Needed: 10,000 a year of the left-hand stay that holds up the front half of a vehicle battery tray from the firewall.

Datum: the pan's left side face, at its underside and its fore-and-aft middle.
- Pan: the side is upright and flat from 5 to 14 mm up, and from 73 mm ahead to 73 mm behind the datum. The arm is welded to it.
- Firewall: a flat upright face 117 mm behind the datum. The 3/8-16 UNC bolt, on a 25.4 mm washer, is 254.5 mm up and 12.3 mm outboard.
- Accessory tabs: two feet on the arm's outer face, 105 mm apart along it. Each is 25.4 mm long and reaches 18.7 mm from the arm's centre line, one to each side.
- Load: 340 N away from the firewall, plus a share of the sway of a 23 kg battery at 3 g.
- Salt, rain and acid.

The bolt's place is awkward: 12.3 mm outside the pan's side. On an upright arm, an ear turned outward would put the washer on its own bend, and an ear turned inward would miss the bolt. So the arm leans out by 7° and its ear turns back in.

The knee for that lean is 22 mm up, 8 mm above the rim, which leaves room for the weld. The foot laps the pan just ahead of its middle, and a slope of 57° takes the strip up to the bolt.

Strip 38.1 mm wide holds both tab feet within its edges. It is S355 steel, 3.04 mm thick, pierced, folded at ear and knee, and parted. The bolt is only 3.5 mm below the top end of the ear's bend and 17.6 mm from the strip's mid-plane. Spread at 45°, the 340 N works about 21 mm of the bend, which sees 340 × 17.6 / (21 × 3.04² / 6), about 184 MPa. The steel yields at 355 MPa, which leaves strength for sway; that needs a test. The hole is 13 mm from the bend, so a centred washer lies flat. The ear's top is rounded to a 13 mm radius. Black powder over phosphate, put on after the tray is welded, guards the steel from salt, rain and acid.

The model, in build123d:

```python
"""Left arm: x to the rear, y up, z toward the pan.

The origin is on the foot's outer face, one thickness (3.04) outboard of the brief's datum.
"""

from math import radians, sin, tan
from build123d import *

K = 0.38  # neutral layer of a bend whose inside radius is one thickness
FIREWALL_Y = 117  # the ear bolts to the flat firewall, this far behind the datum
ARM_T, ARM_W, EDGE_R = 3.04, 38.1, 1.5
EAR_HOLE = 12.5  # for 3/8-16 UNC bolts on USS washers
TOE_H = 5
LEFT_SLOPE, LEFT_HEEL, LEFT_LEAN, KNEE_H, SHOULDER_H = 57, -12, 7, 22, 257.5
LEFT_EAR_W, LEFT_EAR_R, LEFT_HOLE_FROM_FOLD, LEFT_HOLE_H = 28.5, 13, 13, 254


def allowance(angle, t):
    """Flat length that a bend takes."""
    return radians(abs(angle)) * (1 + K) * t


FOLD_FROM = FIREWALL_Y - 2 * ARM_T
FOLD_TO = FOLD_FROM + allowance(90, ARM_T)
LEFT_HOLE_AT = (FOLD_TO + LEFT_HOLE_FROM_FOLD, LEFT_HOLE_H)


def fold(plate, frame, angle):
    """Bends an arm toward the frame's +z. The bend starts on the frame's y axis, on the inner face, and +x moves."""
    flat, run = frame.to_local_coords(plate), allowance(angle, ARM_T)
    axis = Axis((0, 0, ARM_T), (0, -1, 0))
    still = split(flat, Plane.YZ, Keep.BOTTOM)
    flange = split(Pos(-run, 0) * flat, Plane.YZ, Keep.TOP)
    start, end = still.faces().sort_by(Axis.X)[-1].bounding_box(), flange.faces().sort_by(Axis.X)[0].bounding_box()
    with BuildPart() as bent:
        for share in (i / 8 for i in range(9)):
            low, high = start.min + (end.min - start.min) * share, start.max + (end.max - start.max) * share
            section = Face(Wire.make_polygon([low, (0, high.Y, low.Z), high, (0, low.Y, high.Z)]))
            add(frame * section.rotate(axis, angle * share))
        loft()
        add([frame * still, frame * flange.rotate(axis, angle)])
    return bent.part


def strip_foot(heel, slope):
    """The corners of an arm's foot, cut level with the pan's underside."""
    toe = heel - ARM_W / sin(radians(slope)) + TOE_H / tan(radians(slope))
    return [(toe, TOE_H), (toe, 0), (heel, 0)]


def left_ear():
    """The corners of the left arm's upper end, without the half round on its shoulder."""
    rise, side = tan(radians(LEFT_SLOPE)), FOLD_TO + LEFT_EAR_W
    toe = strip_foot(LEFT_HEEL, LEFT_SLOPE)[0][0]
    return [(side, (side - LEFT_HEEL) * rise), (side, SHOULDER_H), (toe + (SHOULDER_H - TOE_H) / rise, SHOULDER_H)]


side = Vector(left_ear()[1])
with BuildPart() as arm:
    with BuildSketch() as blank:
        Polygon(*strip_foot(LEFT_HEEL, LEFT_SLOPE), *left_ear(), align=None)
        with Locations(side - (LEFT_EAR_R, 0)):
            Circle(LEFT_EAR_R)
        fillet(blank.vertices().sort_by_distance(side)[1:], EDGE_R)
    extrude(amount=ARM_T)
    with Locations(LEFT_HOLE_AT):
        Hole(EAR_HOLE / 2)
eared = fold(arm.part, Plane((FOLD_FROM, 0, ARM_T), (1, 0, 0), (0, 0, 1)), 90)

result = fold(eared, Plane((0, KNEE_H, 0), (0, 1, 0), (0, 0, -1)), LEFT_LEAN)
```
